In a floor robot the right drive wheel swings in a well that is open on top. The part closes it against dust and completes the arm's bearings. x right, y forward, z up, from the floor under the body's centre.

- Well: x 88 to 124.5, y -45 to 66 at its foot; its walls lean out, and at the rim, z 46.1, it is 0.4 wider on every side. Posts of that height stand at (111, 72), (92, -51.5) and (131, 36).
- Arm pivots on the line y 49, z 46.1: a sleeve 31.7 across at x 84 to 88, a pin 6 across at x 124.5 to 128.5. The well holds their lower halves.
- Tyre: 70 across, x 90.5 to 106. At its highest the axle is at y -5.5, z 35, and the arm must stop there. Its case, radius 17.4 about the axle, x 107 to 121, may press with 32 N.
- A spring's hook, of 0.9 mm wire, hangs on an upright pin at (116, -39) that ends at z 70.6. It must stay on.
- Ceiling: z 73.4.
- 60,000 a year.

Tyre and ceiling leave 3.4 mm between them, and the roof has to fit there: 2 mm thick, from z 71.2 to 73.2, it clears the tyre by 1.2. The same roof keeps the spring on. It lies 0.6 mm above the pin, and the 0.9 mm wire can't pass.

The part is a hood, moulded in ABS. The loads are small, and all of it draws upward off one core, which also forms the upper halves of the two pivot bores. Closing the hood therefore traps the arm without bearing caps.

A rib hangs from the roof to z 52.4 and stops the arm. It stands at x 109.75, beside the tyre and over the gear case, and it stiffens the roof as well.

Three 2.6 mm screws hold the hood on the posts. Five short pegs reach 3 mm into the well and line up the half bores, which loose screw holes would not do.

The part in build123d (millimetres):

```python
"""Right wheel pod. Keeps dust out of the body, and closes the arm's two pivot saddles."""

import math
from build123d import *

DRAFT = 1
FINE = 0.6
COVE = 0.9
SMALL = 2.2
MID = 2.6
LONG = 2.9
CLEAR = {SMALL: 2.5, MID: 2.9, LONG: 3.3}
WELL_X, WELL_Y = (88, 124.5), (-45, 66)  # wheel wells
MODULE = 0.7
PINION_T = 11
WHEEL_T = 42
STAGE = MODULE * (PINION_T + WHEEL_T) / 2
CASE_R = 17.4
TYRE_D = 70
AXLE_Y, AXLE_Z = -5.5, TYRE_D / 2
ARM_SLOPE = 11.5
ARM_L = 3 * STAGE
PIVOT_Y = AXLE_Y + ARM_L * math.cos(math.radians(ARM_SLOPE))
PIVOT_Z = AXLE_Z + ARM_L * math.sin(math.radians(ARM_SLOPE))
SLEEVE_D = 32
TRUNNION_D = 6
POD_TOP, POD_SCREWS = 73.2, [(111, 72), (92, -51.5), (131, 36)]
POD_PILOTS = [(87.7, -35), (87.7, 20), (100, -45.3), (124.8, -35), (123.3, 64.7)]


def discs(d, points=((0, 0),)):
    with BuildSketch() as sketch:
        with Locations(*points):
            Circle(d / 2)
    return sketch.sketch


def rect(x0, x1, y0, y1, r=0):
    with BuildSketch() as sketch:
        with Locations(((x0 + x1) / 2, (y0 + y1) / 2)):
            if r:
                RectangleRounded(abs(x1 - x0), abs(y1 - y0), r)
            else:
                Rectangle(abs(x1 - x0), abs(y1 - y0))
    return sketch.sketch


def outline(points, r=0):
    """A polygon; a third number in a point, or r, rounds the corner."""
    area = sum(a[0] * b[1] - a[1] * b[0] for a, b in zip(points, points[1:] + points[:1]))
    with BuildSketch() as sketch:
        Polygon(*[p[:2] for p in points[:: 1 if area > 0 else -1]], align=None)
        for p in points:
            if radius := p[2] if len(p) > 2 else r:
                fillet(sketch.vertices().sort_by_distance((p[0], p[1], 0))[0], radius)
    return sketch.sketch


def link(a, b, width):
    with BuildSketch() as sketch:
        with Locations(((a[0] + b[0]) / 2, (a[1] + b[1]) / 2)):
            SlotCenterToCenter(math.dist(a, b), width, rotation=math.degrees(math.atan2(b[1] - a[1], b[0] - a[0])))
    return sketch.sketch


def united(shapes):
    first, *rest = shapes
    return first + rest if rest else first


def mirrored(sketch):
    return sketch + sketch.mirror(Plane.YZ)


def drawn(sketch, z0, z1, draft=DRAFT, on=Plane.XY):
    """The sketch drawn from height z0 to z1 of a plane, narrowing by the draft."""
    solids = []
    for face in sketch.faces():
        face = face if face.normal_at().Z > 0 else -face
        solid = Solid.extrude(face, (0, 0, z1 - z0))
        if draft:
            sides = [f for f in solid.faces() if abs(f.normal_at().Z) < 0.5]
            solid = solid.draft(sides, Plane((0, 0, 0), z_dir=(0, 0, z1 - z0)), draft)
        solids.append(solid.moved(on.location * Location((0, 0, z0))))
    return solids


def border_eased(solid, chosen, r):
    """The solid with the border of its chosen faces rounded."""
    faces = solid.faces().filter_by(chosen)
    return solid.fillet(r, [edge for edge in faces.edges() if sum(edge in face.edges() for face in faces) == 1])


def pad(sketch, z0, z1, draft=DRAFT, on=Plane.XY):
    add(drawn(sketch, z0, z1, draft, on))


def pocket(sketch, z0, z1, draft=DRAFT, on=Plane.XY):
    add(drawn(sketch, z0, z1, draft, on), mode=Mode.SUBTRACT)


def holes(d, points, z0, z1, on=Plane.XY):
    pocket(discs(d, points), z0, z1, 0, on)


def taper(height, draft=DRAFT):
    return height * math.tan(math.radians(draft))


ALONG_X = Plane.YZ  # sketches in (y, z), heights in x
ALONG_Y = Plane.XZ  # sketches in (x, z), heights in -y


def well_plan(by=0):
    (x0, x1), (y0, y1) = WELL_X, WELL_Y
    return outline([(x0 - by, y0 - by, 1.5 + by), (x1 + by, y0 - by, 1.5 + by), (x1 + by, y1 - 3 + by * 0.4), (x1 - 3 + by * 0.4, y1 + by), (x0 - by, y1 + by, 1.5 + by)])


SADDLES = [rect(WELL_X[0] - 4, WELL_X[0], PIVOT_Y - 4.5, PIVOT_Y + 18.5), rect(WELL_X[1], WELL_X[1] + 4, PIVOT_Y - 6, PIVOT_Y + 6)]


def pivot_bores():
    at = [(PIVOT_Y, PIVOT_Z)]
    return drawn(discs(SLEEVE_D, at), WELL_X[0] - 6, WELL_X[0] + 2, 0, ALONG_X) + drawn(discs(TRUNNION_D + 0.2, at), WELL_X[1] - 2, WELL_X[1] + 6, 0, ALONG_X)


def pod_body(by):
    """The wheel pod's outside (by = 0) or a face inside it."""
    y0, y1 = WELL_Y[0] - 6, WELL_Y[1] + 6
    side = outline([(y0, 30), (y1, 30), (y1, 60 - by), (y1 - 18 - by * 0.4, POD_TOP - by, 12 - by), (y0, POD_TOP - by)])
    body = drawn(well_plan(2.3 - by), PIVOT_Z - by, POD_TOP + 1)[0] & drawn(side, 80, 135, 0, ALONG_X)[0]
    return border_eased(body, lambda face: face.normal_at().Z > 0.3, COVE + 2 - by)


stop, roof = AXLE_Z + CASE_R, POD_TOP - 2
beam = outline([(-50, stop), (AXLE_Y + 1, stop), (AXLE_Y + 1.5, stop + 6.5), (38, POD_TOP - 5), (40, POD_TOP - 1), (-50, POD_TOP - 1)])
section = Pos(109.75, 0) * mirrored(outline([(0, stop), (1.25 - taper(roof - stop, FINE), stop), (1.25, roof, COVE), (2.5, roof), (2.5, roof + 1), (0, roof + 1)]))
with BuildPart() as part:
    add(pod_body(0))
    pad(united([link(p, (106, min(max(p[1], -30), 50)), 7) if p[0] > 120 else link(p, (p[0], 0), 7) for p in POD_SCREWS]) - well_plan(1), PIVOT_Z, PIVOT_Z + 2, 0)
    pad(SADDLES[0], PIVOT_Z, PIVOT_Z + 18.5)
    pad(SADDLES[1], PIVOT_Z, PIVOT_Z + 5.5)
    add(pod_body(2), mode=Mode.SUBTRACT)
    add(drawn(section, -40, 1 - WELL_Y[0], 0, ALONG_Y)[0] & drawn(beam, 100, 120, 0, ALONG_X)[0])  # the arm's upper stop, which also stiffens the roof
    add([rib & pod_body(1) for rib in drawn(discs(3.4, POD_PILOTS), POD_TOP, PIVOT_Z, FINE)])
    pad(discs(2.8, POD_PILOTS) & well_plan(0.25), PIVOT_Z, PIVOT_Z - 3, 6)  # pilots, which enter the well and line up the saddles
    add(pivot_bores(), mode=Mode.SUBTRACT)
    holes(CLEAR[MID], POD_SCREWS, PIVOT_Z, PIVOT_Z + 2)

result = part.part
```
